A swinging squeegee dries the floor behind a cleaning robot. Its carrier holds two rubber blades and everything that is attached to them. Radii and angles are from the squeegee's vertical pivot, heights from the floor.

- The blades' facing sides lie at radius 568 and 598 mm. Their lowest 20 mm must stay free to bend.
- Mounts and suction hood sit on top, at 60 high and radius 583: M6 knobs at ±12.7° and ±23.2°, M5 screws at ±6°.
- Tip rollers: M6 at radius 591, ±36.4°.
- Rear clamp band: M5 at ±30.6°, 40 high. Locating pins of 4 mm at ±10° and ±20.5°, 40 high.
- Front strap: M5 at ±8.5°, 18°, 27.5° and 34.5°, 36 high.
- Water passes up to a hose stub of 32.6 mm bore at the middle.
- A caught tip may see the robot's full 1,120 N push.
- Constantly wet with detergent.

One curved bar can be the spine, the spacer between the blades and the roof of the suction channel. I roll it from 6061 bar, 30 mm wide to set the blades apart and 38 mm high. Milling this arc from plate would waste most of the metal. Powder coating protects it from detergent.

The underside is 22 mm above the floor, which leaves the blades free to bend. The bar spans 38.3° to each side, just past the roller screws.

Three 20 mm holes at the middle lead the water up. Together they open 942 mm², more than the hose stub's 835 mm², so they don't throttle it. Three holes also keep metal between them, where one round hole of that area would cut the bar right through.

If a tip is caught, 1,120 N acts about 135 mm from the outer knob. That is 151 N m on 5,700 mm³, or 27 MPa. All the threads are blind and are drilled in a jig after rolling.

CAD program (FreeCAD, mm):

```python
"""Squeegee carrier. The squeegee's pivot stands at x = 0, y = -212, and z = 0 is the floor."""

import math
import FreeCAD as App
import Part
from FreeCAD import Vector

UP = Vector(0, 0, 1)
PITCH = {3: 0.5, 4: 0.7, 5: 0.8, 6: 1, 8: 1.25}
SIDES = (1, -1)


def seats(way, *points):
    """Places whose z axis points along way: for screws, the side of the head."""
    return [(p, way) for p in points]


def bore(places, d, depth, start=0):
    """Holes under the places, from start to depth."""
    return [Part.makeCylinder(d / 2, depth - start, p - way * start, way * -1) for p, way in places]


def tap(places, d, length, start=0):
    """Blind tapped holes: the thread at its full diameter, and the core drill two and a half pitches deeper."""
    pitch = PITCH[d]
    thread = bore(places, d, start + length, start)
    core = bore(places, round(d - pitch + 0.01, 1), start + length + 2.5 * pitch, start)
    return thread + core


SHEET = 4
PIVOT_Y = -212
CARRIER_R, CARRIER_Z, CARRIER_ARC = (568, 598), (22, 60), 38.3  # all of it is concentric with the pivot
BLADE_T = 4
FRONT_BLADE_T = 3
STRAP_T = 2
BAND_T = 1.5
MIDDLE_R = sum(CARRIER_R) / 2
MOUNT_Z = CARRIER_Z[1] + SHEET


def on_arc(radius, degrees, z=0):
    return Vector(radius * math.sin(math.radians(degrees)), PIVOT_Y + radius * math.cos(math.radians(degrees)), z)


def radial_seats(radius, angles, z, way):
    return [(on_arc(radius, s * a, z), (on_arc(1, s * a) - Vector(0, PIVOT_Y, 0)) * way) for a in angles for s in SIDES]


def arc_wall(radii, half, heights):
    inner, outer = [[on_arc(r, a, heights[0]) for a in (-half, 0, half)] for r in radii]
    edges = [
        Part.Arc(*inner).toShape(),
        Part.LineSegment(inner[2], outer[2]).toShape(),
        Part.Arc(*outer[::-1]).toShape(),
        Part.LineSegment(outer[0], inner[0]).toShape(),
    ]
    return Part.Face(Part.Wire(edges)).extrude(Vector(0, 0, heights[1] - heights[0]))


STRAP_R = CARRIER_R[0] - FRONT_BLADE_T - STRAP_T
BAND_SCREWS = radial_seats(CARRIER_R[1] + BLADE_T + BAND_T, (30.6,), 40, 1)
STRAP_SCREWS = radial_seats(STRAP_R, (8.5, 18, 27.5, 34.5), 36, -1)
KNOBS = seats(UP, *[on_arc(MIDDLE_R, s * a, MOUNT_Z) for a in (12.7, 23.2) for s in SIDES])
ROLLERS = seats(UP, *[on_arc(591, s * 36.4, CARRIER_Z[1]) for s in SIDES])
HOOD_EARS = seats(UP, *[on_arc(MIDDLE_R, s * 6, CARRIER_Z[1] + 4) for s in SIDES])
SUCTION_HOLES, SUCTION_D = seats(UP, *[on_arc(MIDDLE_R, a, CARRIER_Z[1]) for a in (-2.3, 0, 2.3)]), 20
CARRIER_TAPS = [(KNOBS, 6, 14, SHEET), (ROLLERS, 6, 14, 0), (HOOD_EARS, 5, 10, 4), (BAND_SCREWS, 5, 13, BLADE_T + BAND_T), (STRAP_SCREWS, 5, 13, FRONT_BLADE_T + STRAP_T)]
BLADE_PINS, BLADE_PIN_HOLE = radial_seats(CARRIER_R[1], (10, 20.5), 40, 1), (4.1, 10.5)  # the rear blade hangs on them, under its band

carrier = arc_wall(CARRIER_R, CARRIER_ARC, CARRIER_Z)
holes = bore(SUCTION_HOLES, SUCTION_D, 40, start=-0.1)
holes += bore(BLADE_PINS, *BLADE_PIN_HOLE, start=-0.1)
for places, d, length, below in CARRIER_TAPS:
    holes += tap(places, d, length, below - 0.1)

result = carrier.cut(holes)
Part.show(result)
```
